Customers plug their gripper's lines into this panel on top of a robot's outer arm. Datum: panel centre, mm.
- It lies on a flat pad, 105 × 86, moulded into a plastic hood and tilted 9.5°. The pad's opening is about 77 × 72.
- M4 threads in the pad at (±43.5, ±34).
- Ports: 9-pin and 15-pin D-sub sockets (31 and 39 long, 12.5 wide), four M12 air fittings and one M12 push button (nuts 14 across flats), and an M4 earth stud on the inside.
- All nuts and plugs behind must pass the opening, as the panel is lifted off with its lines on.
- Plug force 100 N; dry factory; visible.
- One per robot, 800 a year.

Eight ports share an opening of only 77 × 72 mm, so the layout decides this part. Both D-sub sockets are turned upright. The 15-pin one stands near the middle, and the 9-pin one near the left edge. The air fittings fill the spaces round them, and the button and earth stud take the right side. Every nut stays inside the opening.

The panel is flat, 102 × 84 mm with 6 mm corners, which leaves a narrow border of the pad in view. It is laser cut from DC01, painted white, with the earth terminal's seat masked so that it makes contact. Steel 1.5 mm thick bends 0.1 to 0.2 mm under a 100 N plug force.

Each D-sub has a window crossed by a slot for its two screws. The M12 holes are 12.3 mm, and the four corner holes 4.5 mm.

The model, in CadQuery:

```python
"""User panel."""

import cadquery as cq

M4_CLEAR = 4.5
UP = (True, True, False)


def grid(dx, dy, x=0, y=0):
    return [(x + i * dx / 2, y + j * dy / 2) for i, j in ((1, 1), (-1, 1), (-1, -1), (1, -1))]


PAD_L = 105
PAD_W = 86
PANEL_T, PANEL_SCREWS = 1.5, grid(87, 68)
PANEL_EARTH = (27, 20)
DSUB_9, DSUB_15 = (19.5, 25), (27.8, 33.3)  # D-sub shells E and A: shell, screws
BULKHEAD = 12
PANEL_AIR_6, PANEL_AIR_4, PANEL_DSUBS, PANEL_BUTTON = [(-13, -26), (-28, 26)], [(6, -26), (-16, 9)], [(-29, -15), (8, 12)], (26, -18)


def slab(length, width, r, thickness):
    return cq.Workplane("XY").box(length, width, thickness, centered=UP).edges("|Z").fillet(r)


def dsub_opening(shell, screws, thickness):
    slot = cq.Workplane("XY").slot2D(screws + 3.2, 3.2).extrude(thickness)
    return slab(shell, 11, 2, thickness).union(slot)


def panel(outline, thickness, screws, holes, dsubs, turn):
    plate = outline.cut(cq.Workplane("XY").pushPoints(screws).circle(M4_CLEAR / 2).extrude(thickness))
    for d, points in holes:
        plate = plate.cut(cq.Workplane("XY").pushPoints(points).circle(d / 2).extrude(thickness))
    for (shell, screw_spacing), (x, y) in zip((DSUB_9, DSUB_15), dsubs):
        opening = dsub_opening(shell, screw_spacing, thickness).rotate((0, 0, 0), (0, 0, 1), turn)
        plate = plate.cut(opening.translate((x, y, 0)))
    return plate


holes = [(BULKHEAD + 0.3, PANEL_AIR_6 + PANEL_AIR_4 + [PANEL_BUTTON]), (4, [PANEL_EARTH])]

result = panel(slab(PAD_L - 3, PAD_W - 2, 6, PANEL_T), PANEL_T, PANEL_SCREWS, holes, PANEL_DSUBS, 90)
```
